This pivot joins two levers in the folding strut of a drone's landing leg. One lever is 6 mm thick with a reamed 6 mm hole, and the pivot is fixed in it. The other is 4 mm thick with a 9 mm bore, turns on the pivot and runs 0.5 mm from the first. On the far face of the first lever sits a round hand knob, tapped M4 right through, which serves as the nut. A hard landing sends 1.6 kN through the joint; otherwise it swings about once a flight, in wet and grit. 360 are wanted each year.

One turned shoulder screw does the whole job, in stainless 303 because it works wet and unpainted. The journal is 8.95 mm across and 4.7 mm long: the 4 mm lever, the 0.5 mm gap and 0.2 mm of end play. So the knob can be tightened hard without pinching the joint. The landing presses the bore with 1,600 / (9 x 4) = 44 MPa.

Behind the journal, a 5.97 mm shank fits the reamed hole, followed by a relief and 8 mm of M4 for the knob. Medium thread locker holds the knob there, against the rotors' shaking and the pull of a hand; if it came off, the pin could slide out and the leg would fold. The head is 13 mm across and 2 mm high, with two flats 11 mm apart for a spanner. The tight spot is the shank at the lever's face: 1.6 kN at 2.7 mm gives about 210 MPa if the clamped shoulder helps nothing. That is close to yield for soft bar, so the pin is to be turned from cold-drawn bar with a yield of at least 400 MPa, about 1.9 times the stress, and it is still to be tested.

The model, in OpenSCAD:

```openscad
// Knee pin.

$fn = 96;

SHORT_RELIEF = 1.1;
STRUT_T = 4;
STRUT_GAP = 0.5;
CRANK_T = 6;  // the lever that holds the pivot; the other lever thrusts beside it, and bends it sideways
STRUT_PIN = 9;
PIN_SEAT = 6;
KNEE_THREAD = 8;

JOURNAL_D = STRUT_PIN - 0.05;
END_PLAY = 0.2;
KNEE_JOURNAL = STRUT_T + STRUT_GAP + END_PLAY;
PIN_HEAD_D = 13;
PIN_HEAD_T = 2;
PIN_FLATS = 11;
d = 4;
threaded = KNEE_THREAD;
relief = SHORT_RELIEF;
plate = CRANK_T;
journal = KNEE_JOURNAL;
edge = 0.5;
eps = 0.01;

// A shaft of steps along z, chamfered at both ends.
module shaft() {
    seat_r = (PIN_SEAT - 0.03) / 2;
    bottom = -threaded - plate;
    top = journal + PIN_HEAD_T;

    rotate_extrude()
        polygon([
            [0, bottom],
            [d / 2 - edge, bottom],
            [d / 2, bottom + edge],
            [d / 2, -plate],
            [(d - 1) / 2, -plate],
            [(d - 1) / 2, relief - plate],
            [seat_r, relief - plate],
            [seat_r, 0],
            [JOURNAL_D / 2, 0],
            [JOURNAL_D / 2, journal],
            [PIN_HEAD_D / 2, journal],
            [PIN_HEAD_D / 2, top - edge],
            [PIN_HEAD_D / 2 - edge, top],
            [0, top]
        ]);
}

difference() {
    shaft();
    for (s = [1, -1])
        translate([s * (PIN_FLATS / 2 + 2), 0, journal + PIN_HEAD_T / 2])
            cube([4, 2 * PIN_HEAD_D, PIN_HEAD_T + 2 * eps], center = true);
}
```
